- The foremost of four joined lengths of a plasticising screw. It brings the melt to an even pressure before the screw's tip.
- Barrel bore: 108 mm. Flight lead: 108 mm, continuous with the next length.
- Datum: front face, x toward the drive. The next length begins at x 594; its core is 93 mm, with a 60 mm centring bore 18 mm deep, then an M56 x 4 right-hand thread.
- In front: a tip with an M48 x 3 stud, 55 mm long, and a check ring of 76 mm bore that seats on the front face.
- The feed end's core is 84 mm; melt should be compressed about 2:1 by volume.
- Loads: up to 6 kNm, and 1,237 kN of thrust while injecting. The drive may turn either way.
- Abrasive melt. Lathe length: 1,000 mm.
- 40 a year.

Compression sets the core. At 97 mm the channel is 5.4 mm deep, and its section is half that of the feed end: (107.8² - 84²) / (107.8² - 97²) = 2.1.

The flights are 11 mm wide and 107.8 mm across, 0.1 mm clear of the barrel all round. They are left-handed, so the drive's torque tightens the right-hand studs.

At the rear a spigot 16 mm long, just under 60 mm, centres the joint, and an M56 stud pulls the shoulders together. The thrust goes through the shoulder: 1,237 kN on a ring of 93/60 mm is 312 MPa. If the stud's 51 mm neck had to take all the torque, it would see 230 MPa in shear. Both call for 42CrMo4.

The front has a 48 mm threaded hole, 70 mm deep, and a flat face for the check ring.

With its stud the piece is 676 mm long and fits the lathe. Chrome protects it against wear.

The model, in FreeCAD:

```python
"""Metering flights."""

import math
import FreeCAD as App
import Part
from FreeCAD import Vector

PX = Vector(1, 0, 0)
CREST_PLAY = 0.2  # large male threads are 6g
SCREW_D = 108
# diameter, pitch and length
TIP_STUD, SCREW_STUD = (48, 3, 55), (56, 4, 66)  # the threads of nozzle and tip, and between the screw's lengths
LEAD = SCREW_D
FLIGHT_W = 11
SECTION_L = 594
ROOTS = (97, 93, 88, 84)  # from metering to feed; the lathe cuts no tapered channel, so the taper goes in steps
SPIGOT_D, SPIGOT_L = 60, 16  # centres each length in the next; its shoulder is lapped until the flights meet when it is tight


def rod(d, span):
    """A cylinder along X."""
    cylinder = Part.makeCylinder(d / 2, span[1] - span[0], Vector(0, 0, span[0]))
    return cylinder.rotated(Vector(0, 0, 0), Vector(0, 1, 0), 90)


def turned(profile):
    """A body of revolution about X, from its half section as (x, diameter)."""
    points = [Vector(x, d / 2, 0) for x, d in reversed(profile)]
    return Part.Face(Part.makePolygon(points + points[:1])).revolve(Vector(0, 0, 0), PX, 360)


def stud(size, start):
    """The half section of a threaded stud that ends a piece, with its relief and chamfer."""
    d, pitch, length = size
    crest, end = d - CREST_PLAY, start + length
    return [(start, d - 5), (start + 6, d - 5), (start + 6, crest), (end - 2, crest), (end, d - 4), (end, 0)]


def flight(turns):
    """The flight, a helix along X with a whole number of turns."""
    low, high = min(ROOTS) / 2 - 3, SCREW_D / 2 + 1
    path = Part.makeLongHelix(LEAD, turns * LEAD, low, 0, True)  # left-hand, so that the drive tightens right-hand studs
    profile = Part.makePolygon([
        Vector(low, 0, -FLIGHT_W / 2),
        Vector(high, 0, -FLIGHT_W / 2),
        Vector(high, 0, FLIGHT_W / 2),
        Vector(low, 0, FLIGHT_W / 2),
        Vector(low, 0, -FLIGHT_W / 2),
    ])
    sweep = Part.Wire(path.Edges).makePipeShell([profile], True, True)
    # from along Z to along X, with the start of the helix on +Z
    return sweep.rotated(Vector(0, 0, 0), Vector(1, 0, 1), 180)


k = 0

spigot = SPIGOT_D - 0.04
section = rod(ROOTS[k], (-2 * LEAD, SECTION_L + 2 * LEAD))
# one turn more in front, so that the flight runs out through both ends
section = section.fuse(flight(math.ceil(SECTION_L / LEAD) + 1).translated(PX * -LEAD))
section = section.common(rod(SCREW_D - 0.2, (0, SECTION_L)))
section = section.fuse(turned([
    (SECTION_L - 1, 0),
    (SECTION_L - 1, spigot),
    (SECTION_L + SPIGOT_L - 1, spigot),
    (SECTION_L + SPIGOT_L, spigot - 2),
    *stud(SCREW_STUD, SECTION_L + SPIGOT_L),
]))

tip_d, tip_pitch, tip_length = TIP_STUD
section = section.cut(rod(tip_d, (0, tip_length + 5 * tip_pitch)))

result = section
Part.show(result)
```
